Eighteen of these wedge between an inner track of 42 mm and an outer track of 58.66 mm, so that a motorcycle's starter can drive the outer ring in one direction and is released in the other. Together they pass 100 N m at peak, in oil with friction as low as 0.06, while tracks and wedges give an estimated 0.07 mm; there is 11 mm of room along the axis, and a cage at 49.5 to 51.5 mm diameter has windows 4.9 mm wide and 10.9 mm long, which the foot must enter from outside and the head must not pass. A garter spring with a 1.6 mm coil and 53.4 mm inside diameter pulls with 3 N round all eighteen and has to keep each one touching both tracks; 360,000 are needed a year.

The shape must grow taller as it rocks upright, yet never stand so steep that it slips. Two arcs of 4.3 mm radius about centres 0.39 mm apart do this. The strut angle is 2.3° at rest, 2.7° at 100 N m and 3.2° at the end of the arcs, where its tangent of 0.055 is still below 0.06. The arcs rise 0.24 mm, over three times the expected give.

At the peak each piece carries 100 / (0.021 × 18 × 0.047) = 5.6 kN. Over 10.5 mm of length that is about 2,350 MPa at the foot.

A 3.2 mm waist, set nearer the foot, makes the foot 4.7 mm wide and the head 5.8 mm. A 2 mm notch in the head takes the spring, which bears 1.3 mm behind the foot's centre and so rocks the piece upright.

Tool steel O1 is injection moulded with the notch in place, hardened, and ground on both arcs, which removes gate and parting line.

The part in OpenSCAD (millimetres):

```openscad
// Sprag. The origin is the centre of the foot's arc; +X points outward, and the starter drives toward +Y. Stock lies on the arcs.

$fn = 96;

BOSS_D = 42;
SPRAG_L = 10.5;
SPRAG_GAP = 8.33;
CAM_R = 4.3;
CAM_SKEW = 0.65;        // degrees by which the head touches ahead of the foot
SPRAG_LEAN = 12;        // keeps most of each arc for wedging, and shows a sprag's hand
SPRAG_WAIST = 3.2;
FLANK_R = 4.5;
SPRAG_R = 0.5;
WAIST_DROP = 0.6;
NOTCH_W = 2;
NOTCH_SLOPE = 25;
SPRING_ARM = 1.3;       // the spring bears behind the foot
SPRING_D = 55;
SPRING_BITE = 0.2;
SPRING_COIL = 1.6;
TRACK_D = BOSS_D + 2 * SPRAG_GAP;
FOOT_R = BOSS_D / 2 + CAM_R;
HEAD_R = TRACK_D / 2 - CAM_R;
HEAD_CENTRE = polar(HEAD_R, CAM_SKEW) - [FOOT_R, 0];

function polar(r, angle) = r * [cos(angle), sin(angle)];

// The slot in a sprag's head; its floor rises to the rear edge, where the spring bears.
module notch() {
    edge = polar((SPRING_D - SPRING_COIL) / 2 + SPRING_BITE, -2 * SPRING_ARM / SPRING_D * 180 / PI) - [FOOT_R, 0];
    translate(edge)
        rotate(NOTCH_SLOPE)
            translate([0, -2 * CAM_R, -NOTCH_W / 2])
                cube([4 * CAM_R, 4 * CAM_R, NOTCH_W]);
}

stock = 0;

flank_y = SPRAG_WAIST / 2 + FLANK_R;

module foot() {
    circle(CAM_R - SPRAG_R);
}

module head() {
    translate(HEAD_CENTRE) circle(CAM_R - SPRAG_R);
}

module flanks() {
    translate(HEAD_CENTRE * 0.5)
        rotate(SPRAG_LEAN)
            for (y = [-flank_y, flank_y])
                translate([-WAIST_DROP, y]) circle(FLANK_R + SPRAG_R + stock);
}

module core() {
    difference() {
        intersection() {
            foot();
            head();
        }
        flanks();
    }
}

module sprag() {
    difference() {
        linear_extrude(SPRAG_L, center = true)
            offset(r = SPRAG_R + stock) core();
        notch();
    }
}

sprag();
```
